Design the housing of a robot vacuum's right, swinging wheel drive. The datum is the wheel's axis at the housing's inboard face. On a line to the rear lie gear pins of 3 mm at 24.3 and 42.3, the motor at 57.3 and a 5 mm pivot pin at 80. The wheel's axis has a bush 9 across and 5 long, and a gear of 39.2. The gears on the pins start 8.5 and 4.0 outboard, and the train is 20 deep. The motor sits inboard, with a 10 mm boss and two M2.5 screws 16 apart, one above the other. A spring loop, 6.6 inside, pulls forward with 48 N at 74 back, 25 up and 5.5 inboard. The spring is 10 across, and a flanged thread-forming screw, 2.9 x 9.5, keeps its loop on the peg. A post stops the arm 24 above the wheel's axis. After 20° of droop a ledge 10.9 behind the pivot, 16 to 22 below it, stops it. A lid 2.5 thick, held by 2.2 mm thread-forming screws, closes the outboard side and steadies the far ends of the gear pins. The tyre begins 25.5 outboard. Make 80,000 a year.

Gear centres, a steady spring load and knocks at sills call for a stiff material, so the case is moulded in 30% glass-filled nylon. It is a tub 20.5 deep with 2.5 mm walls, shaped like a belt round the large gear and the motor. Its 24 mm radius over the wheel's axis is also the face that meets the upper stop.

The bush has a straight seat with 0.08 of press. The gear pins stand in bosses that end 0.2 below their gears. An arm rises to the spring's peg, 6.6 across and 11 long. The pull bends its root with 48 × 5.5 = 264 N mm, about 10 MPa, low enough for a load that never stops. A toe reaches 21 below the pivot to meet the ledge, and a web braces it. The pivot's eye is drafted from its middle both ways, so the pin bears on a true diameter there. Three ears take the lid's screws.

The part in CadQuery (millimetres):

```python
"""Right arm case. The origin is the wheel's axis at the inboard face; x runs to the rear, z outboard, and up is -y. The left case is built first, with up at +y, and then mirrored."""

from math import acos, atan2, cos, hypot, pi, radians, sin, tan
import cadquery as cq

SIDES = (1, -1)
WALL = 3
DRAFT = 0.6
TIGHT = 0.08
SNUG = 0.03
LEAD_IN = 0.4  # the chamfer at the mouth of a seat
SINK = 1  # the inner bosses and the bush's seat begin this far above the inboard face; the boss behind the bush stands as far proud of it
PILOT = 2.3
SMALL_PILOT = 1.75
SMALL_BOSS = 4.8
ARM_L = 80
CASE_DEPTH, CASE_WALL, CASE_R, CASE_END_R = 20.5, 2.5, 24, 16
JOURNAL_D = 6
BUSH_WALL = 1.5
BUSH_L = 5
GEAR_PIN = 3
PIVOT_D = 5
CASE_EARS = [(-26, 0), (44, 19.8), (44, -19.8)]
HORN, HORN_PEG, PEG_L, TOE, TOE_L, NECK, EYE_D = (74, 25), 6.6, 11, (-2, 4), 21, 6.4, 9.5
STAGE_1 = (0.5, 12, 48)
STAGE_2 = (0.6, 12, 48)
STAGE_3 = (0.6, 17, 64)
SPAN_1, SPAN_2, SPAN_3 = (m * (a + b) / 2 for m, a, b in (STAGE_1, STAGE_2, STAGE_3))
SECOND_X, FIRST_X, MOTOR_X = SPAN_3, SPAN_3 + SPAN_2, SPAN_3 + SPAN_2 + SPAN_1
FIRST_Z = 4
SECOND_Z = 8.5
WHEEL_MOTOR_SCREWS = 16


def lean(height, angle=DRAFT):
    return height * tan(radians(angle))


def discs(spots, diameter, start, end, taper=DRAFT):
    """Round bosses or core pins, true to size at start, and narrowing by the taper on their way to end."""
    height, way = abs(end - start), cq.Vector(0, 0, 1 if end > start else -1)
    end_radius = diameter / 2 - lean(height, taper)
    return cq.Workplane("XY").newObject(
        [cq.Solid.makeCone(diameter / 2, end_radius, height, cq.Vector(x, y, start), way) for x, y in spots]
    )


def outline(corners, depth=CASE_DEPTH):
    """A drafted block with straight sides, from the case's open side inwards."""
    return (
        cq.Workplane("XY", origin=(0, 0, CASE_DEPTH))
        .polyline(corners)
        .close()
        .extrude(-depth, taper=DRAFT)
    )


def tangents(a, a_radius, b, b_radius, depth=CASE_DEPTH):
    """A drafted block with the outline of a belt round two circles, from the case's open side inwards."""
    way, turn = atan2(b[1] - a[1], b[0] - a[0]), acos((a_radius - b_radius) / hypot(b[0] - a[0], b[1] - a[1]))

    def on(centre, r, angle):
        return (centre[0] + r * cos(way + angle), centre[1] + r * sin(way + angle))

    return (
        cq.Workplane("XY", origin=(0, 0, CASE_DEPTH))
        .moveTo(*on(a, a_radius, turn))
        .threePointArc(on(a, a_radius, pi), on(a, a_radius, -turn))
        .lineTo(*on(b, b_radius, -turn))
        .threePointArc(on(b, b_radius, 0), on(b, b_radius, turn))
        .close()
        .extrude(-depth, taper=DRAFT)
    )


def side_ear(x, y, radius):
    """A drafted screw ear on the case's sloping side: round outside, with its point buried in the case's wall."""
    way = atan2(y * 0.2, x * 0.12)
    top = (x - radius * sin(way), y + radius * cos(way))
    point = (top[0] - (top[1] - y + radius) / tan(way), y - radius)
    return (
        cq.Workplane("XY", origin=(0, 0, CASE_DEPTH))
        .moveTo(x, y - radius)
        .threePointArc((x + radius, y), top)
        .lineTo(*point)
        .close()
        .extrude(-CASE_DEPTH, taper=DRAFT)
    )


def bore(spots, diameter, mouth, floor):
    """Holes left by straight core pins."""
    return (
        cq.Workplane("XY", origin=(0, 0, mouth))
        .pushPoints(spots)
        .circle(diameter / 2)
        .extrude(floor - mouth)
    )


def lead_in(spots, diameter, mouth, toward, size=LEAD_IN):
    """A chamfer at the mouth of each hole."""
    return discs(spots, diameter + 2 * size, mouth, mouth + (size if toward > mouth else -size), 45)


def seat(spots, diameter, mouth, floor, size=LEAD_IN):
    """Straight holes with a lead-in, for what is pressed or slid home against their floor."""
    return bore(spots, diameter, mouth, floor).union(lead_in(spots, diameter, mouth, floor, size))


def core_pin(spots, diameter, mouth, floor):
    """Deep holes, drafted from the mouth and true to size halfway."""
    return discs(spots, diameter + lean(abs(floor - mouth)), mouth, floor)


CENTRE = [(0, 0)]
GEAR_PINS = [(SECOND_X, 0), (FIRST_X, 0)]
PIN_Z = 1.5

# Case, screw ears and the pivot's eye
ear_r = SMALL_BOSS / 2 + 0.3
front_x, front_y = CASE_EARS[0]
upper_ear = side_ear(*CASE_EARS[1], ear_r)
case = (
    tangents((0, 0), CASE_R, (MOTOR_X, 0), CASE_END_R)
    .union(tangents((front_x, front_y), ear_r, (front_x * 0.88, front_y * 0.8), ear_r))
    .union(upper_ear)
    .union(upper_ear.mirror("XZ"))
    .union(outline([(MOTOR_X, -NECK / 2), (ARM_L, -NECK / 2), (ARM_L, NECK / 2), (MOTOR_X, NECK / 2)]))
    .union(discs([(ARM_L, 0)], EYE_D, CASE_DEPTH, 0))
)

# Toe and horn
case = (
    case.union(outline([(ARM_L + TOE[0], -TOE_L), (ARM_L + TOE[1], -TOE_L), (ARM_L + TOE[1], -WALL), (ARM_L + TOE[0], -WALL)]))
    .union(outline([(ARM_L - 3, 3), (ARM_L + 3.5, 3), (HORN[0] + 3, HORN[1]), (HORN[0] - 2, HORN[1])]))
    .union(discs([HORN], 8, CASE_DEPTH, 0))
)
case = case.union(outline([(MOTOR_X, 0), (MOTOR_X, -11), (ARM_L, 3 - TOE_L), (ARM_L, 0)], CASE_WALL))  # this web braces the toe

case = case.cut(tangents((0, 0), CASE_R - CASE_WALL, (MOTOR_X, 0), CASE_END_R - CASE_WALL, CASE_DEPTH - CASE_WALL))
case = case.union(discs([HORN], HORN_PEG, 0, -PEG_L))  # the spring's hook lies round this peg

# Bosses, true to size at their tips
sleeve = JOURNAL_D + 2 * BUSH_WALL
for spot, size, top in (
    ((0, 0), sleeve + 4, SINK + BUSH_L),
    (GEAR_PINS[0], 6.5, SECOND_Z - 0.2),
    (GEAR_PINS[1], 6.5, FIRST_Z - 0.2),
):
    case = case.union(discs([spot], size, top, SINK, -DRAFT))
case = case.union(discs(CENTRE, sleeve + 4, 0, -SINK, 10))

# Seats for the bush and the gear pins
case = case.cut(seat(CENTRE, sleeve - TIGHT, SINK + BUSH_L, SINK))
for spot, top in zip(GEAR_PINS, (SECOND_Z, FIRST_Z)):
    case = case.cut(seat([spot], GEAR_PIN - SNUG, top - 0.2, PIN_Z, 0.3))

# Motor and screws
case = (
    case.cut(bore([(MOTOR_X, 0)], 10.2, 0, CASE_WALL))
    .cut(bore([(MOTOR_X, s * WHEEL_MOTOR_SCREWS / 2) for s in SIDES], 2.7, 0, CASE_WALL))
    .cut(core_pin(CASE_EARS, SMALL_PILOT, CASE_DEPTH, CASE_DEPTH - 9))
)

# The pivot's eye, and a core in the neck
for mouth in (0, CASE_DEPTH):
    case = (
        case.cut(discs([(ARM_L, 0)], PIVOT_D + 0.15, CASE_DEPTH / 2, mouth, -DRAFT))
        .cut(discs([(ARM_L - 6, 0)], 2.4, CASE_DEPTH / 2, mouth, -DRAFT))
    )
case = (
    case.cut(lead_in([(ARM_L, 0)], PIVOT_D + 0.35, 0, CASE_DEPTH))
    .cut(core_pin([HORN], PILOT, -PEG_L, 0))
    .cut(core_pin([HORN], 4.2, CASE_DEPTH, CASE_WALL))
)

result = case.mirror("XZ")
```
